This part carries a robot arm on top of a welded steel frame and slopes at 30°. Measured from the arm's axis, with x across and y down the slope, four 25 mm square posts meet its underside at x ±80, y −80 and at x ±106, y 81; the arm's foot is 156 mm across, with four M8 bolts and two 6 mm dowels on a 132 mm circle, the dowels on the x axis and the first bolt 36° from one of them, and cables pass through the foot's 92 mm bore. A plastic cover stands on it with four legs at x ±63, y ±59, each held by an M4 screw from below, and two loose pillars, 12 mm thick, at x ±116, y 20. The arm brings 130 N m, with peaks of 200 N m, its bolts are reached only from above, and 200 are built a year.

Bolts that are reached only from above need threads in the part. I choose 12 mm S235 plate, which gives M8 one and a half diameters of thread and welds to the posts. At a peak of 200 N m the most loaded bolt sees about 200 / 0.132 = 1.5 kN.

The plate is 250 × 210 mm. The posts' outer faces are 237 mm apart, so 6.5 mm remains on each side for the weld, and the pillars also land fully on it. A 90 mm hole lets the cables through.

The outline and the 90 mm hole are laser-cut. The other holes are drilled in a jig: four tapped M8 for the arm's bolts, two reamed for the dowels, so that a replaced arm returns to its place, and four of 5.5 mm, which give the cover's M4 screws play to find its legs.

CAD program (CadQuery, mm):

```python
"""Deck plate."""

import cadquery as cq

CLEAR = {2.5: 2.9, 3: 3.4, 4: 4.5, 5: 5.5, 6: 6.6, 8: 9}
FOOT_CIRCLE = 132
COVER_LEGS = (126, 118)
DECK = (250, 210, 12)

wide, long, thick = DECK
deck = (
    cq.Workplane("XY")
    .rect(wide, long)
    .extrude(-thick)
    .edges("|Z")
    .fillet(10)
    .faces(">Z")
    .workplane(origin=(0, 0, 0))
    .hole(90)
    # foot bolts
    .polarArray(FOOT_CIRCLE / 2, 0.4 * 360 / 4, 360, 4)
    .hole(8)
    # foot dowels
    .polarArray(FOOT_CIRCLE / 2, 0, 360, 2)
    .hole(6)
    # cover legs
    .rarray(*COVER_LEGS, 2, 2)
    .hole(CLEAR[5])
)

result = deck
```
